300,000 robot vacuums a year each run on one swivelling front caster. This part joins the caster's fork to the robot's floor and is the axis on which it turns. Heights are above the ground.

- Fork hub: bore 3.95 mm, from 22.2 to 26.9 mm; the stem turns with the fork
- Chassis sleeve: bore 4.15 mm, from 27 to 37 mm
- A DIN 6799 clip of size 3.2 sits on top of the sleeve
- Below the hub the fork has a slot 11.3 mm wide; the roller in it reaches up to 20 mm
- Load: 4 N upward, 4 mm behind the axis, and 7 N to the rear at 10 mm when the roller meets a 5 mm strip

The worst bending is where the stem enters the sleeve: 7 N × 17 mm + 4 N × 4 mm = 135 N mm. On a 4 mm stem that gives 21 MPa, far below what soft steel bears. The bores set the diameter, and it needs no hardening.

A plain pin with one head suits heading from wire, with no chips and little waste. The head is 6.6 mm across and 1.2 mm thick. It sits under the hub, so the fork cannot slide off the stem when the robot is lifted, and it stays 1 mm above the roller.

The shank is pressed into the hub and turns freely in the sleeve. The clip's groove is 3.2 mm across and 0.65 mm wide, and starts 0.1 mm above the sleeve so that the caster swivels without binding. It is rolled in after heading. The stem runs on to 40 mm, which leaves a 2.25 mm shoulder above the clip, and its end is chamfered for assembly.

CAD program (FreeCAD, mm):

```python
"""Caster stem."""

import FreeCAD as App
import Part
from FreeCAD import Vector

CASTER_TOP = 37
CASTER_STEM = (21, 40)


def caster_stem_profile(groove):
    z0, z1 = CASTER_STEM
    neck = [(2, CASTER_TOP + 0.1), (1.6, CASTER_TOP + 0.1), (1.6, CASTER_TOP + 0.75), (2, CASTER_TOP + 0.75)]  # for a clip DIN 6799 3.2
    return [(0, z0), (3.3, z0), (3.3, z0 + 1.2), (2, z0 + 1.2)] + neck * groove + [(2, z1 - 0.4), (1.6, z1), (0, z1)]


profile = caster_stem_profile(True)

points = [Vector(x, 0, z) for x, z in profile]
face = Part.Face(Part.makePolygon(points + points[:1]))
form = face.revolve(Vector(0, 0, 0), Vector(0, 0, 1), 360)

result = form
Part.show(result)
```
